- Passes a micro servo's motion to a tilting camera in a quadcopter.
- Datum: the axis of a fixed steel pin, 2 mm thick, on which it turns.
- Driving gear: brass, 26 teeth, axis 12 mm away. Driven gear: brass, 34 teeth, axis 14 mm away. Both are module 0.5 with 20-degree teeth, 2.8 mm wide.
- Fixed walls stand on both sides, 2.9 mm apart; the brass gears begin 0.2 mm inside the first wall's plane, on that wall's side.
- The servo stalls at 0.1 N m. It moves back and forth; this gear turns about 139 degrees at up to 590 degrees a second.
- No grease, since the camera's lens is close.
- Quantity: 150 a year.

The centre distances settle the teeth: 12 mm x 2/0.5 - 26 = 22, and 14 mm gives the same. Acetal runs dry against brass and on a steel pin, which a third brass gear would not do as well.

At stall the servo's gear, 6.5 mm in pitch radius, pushes with 0.1/0.0065 = 15 N. Over a width of 2.6 mm the tooth root sees about 15/(2.6 x 0.5 x 0.33) = 35 MPa, below what acetal yields at, and stall is rare. The width leaves 0.3 mm between the walls.

A disc is turned and its bore reamed to 2.05 mm, so that it turns freely on the pin. The teeth are then hobbed, 0.03 mm thin for backlash. A plain disc without hub or web is enough at a 12 mm outside diameter.

The model, in CadQuery:

```python
"""Idler gear."""

import math
import cadquery as cq

MODULE = 0.5
BACKLASH = 0.03
IDLER_W = 2.6
IDLER_BORE = 2.05
IDLER_TEETH = 22


def cos(degrees):
    return math.cos(math.radians(degrees))


def gear_outline(teeth):
    """Involute teeth, 20 degrees, one of them on +x."""
    pitch = MODULE * teeth / 2
    base, root, tip = pitch * cos(20), pitch - 1.25 * MODULE, pitch + MODULE

    def flank(r, tooth, side):
        roll = math.acos(min(base / r, 1))
        half = (math.pi * MODULE / 2 - BACKLASH) / (2 * pitch) + math.tan(math.radians(20)) - math.radians(20) - math.tan(roll) + roll
        angle = 2 * math.pi * tooth / teeth + side * half
        return r * math.cos(angle), r * math.sin(angle)

    outline = cq.Workplane("XY").moveTo(*flank(root, 0, -1))
    for k in range(teeth):
        outline = (
            outline.threePointArc(flank(pitch, k, -1), flank(tip, k, -1))
            .lineTo(*flank(tip, k, 1))
            .threePointArc(flank(pitch, k, 1), flank(root, k, 1))
        )
        if k < teeth - 1:
            outline = outline.lineTo(*flank(root, k + 1, -1))
    return outline.close()


def make_idler_gear():
    return (
        gear_outline(IDLER_TEETH)
        .extrude(IDLER_W)
        .faces(">Z")
        .workplane(origin=(0, 0, IDLER_W))
        .hole(IDLER_BORE)
    )


result = make_idler_gear()
```
